We need the floor of a pedestal head on a simulator tower, eight a year, for a dry hall. A steel box, 530 x 400 mm outside with 10 mm walls, stands centred on its top face. Eight 100 mm square steel posts meet its underside, their centres at the corners and mid-sides of a 270 mm square that lies 65 mm off the box's centre along the 530 mm side; toward the ground they splay outward by 165 mm in 715 mm of height. It passes about 80 kN down or 40 kN up between box and posts, and nothing has to go through it.

The walls do not stand on the posts. Cut level, a splayed post reaches up to 189 mm from the middle of its group, while the box's side walls lie 190 to 200 mm out. The floor must carry the load across that small step, and at one end of the box across a longer overhang, where the deep side walls help it.

I make it a plain S355 plate, 20 mm thick and 550 × 420 mm. That leaves a 10 mm ledge round the box for a fillet weld, and about 21 mm outside the outermost posts for theirs. The plate is symmetrical, so one piece serves all four pedestals whichever way the head is offset.

It is laser-cut with 10 mm corners and no holes. The rim stays within reach of hands, so its edges are broken by 0.25 mm before welding and painting.

The part in CadQuery (millimetres):

```python
"""Head floor."""

import cadquery as cq

EDGE_BREAK = 0.25  # large plates are deburred by hand round their rims
HEAD_L = 530
HEAD_W = 400
HEAD_LIP = 10
HEAD_FLOOR_T = 20

HEAD_PLATE = (HEAD_L + 2 * HEAD_LIP, HEAD_W + 2 * HEAD_LIP)

result = (
    cq.Workplane("XY")
    .box(*HEAD_PLATE, HEAD_FLOOR_T, centered=(True, True, False))
    .edges("|Z")
    .fillet(10)
    .faces("<Z or >Z")
    .edges()
    .chamfer(EDGE_BREAK)
)
```
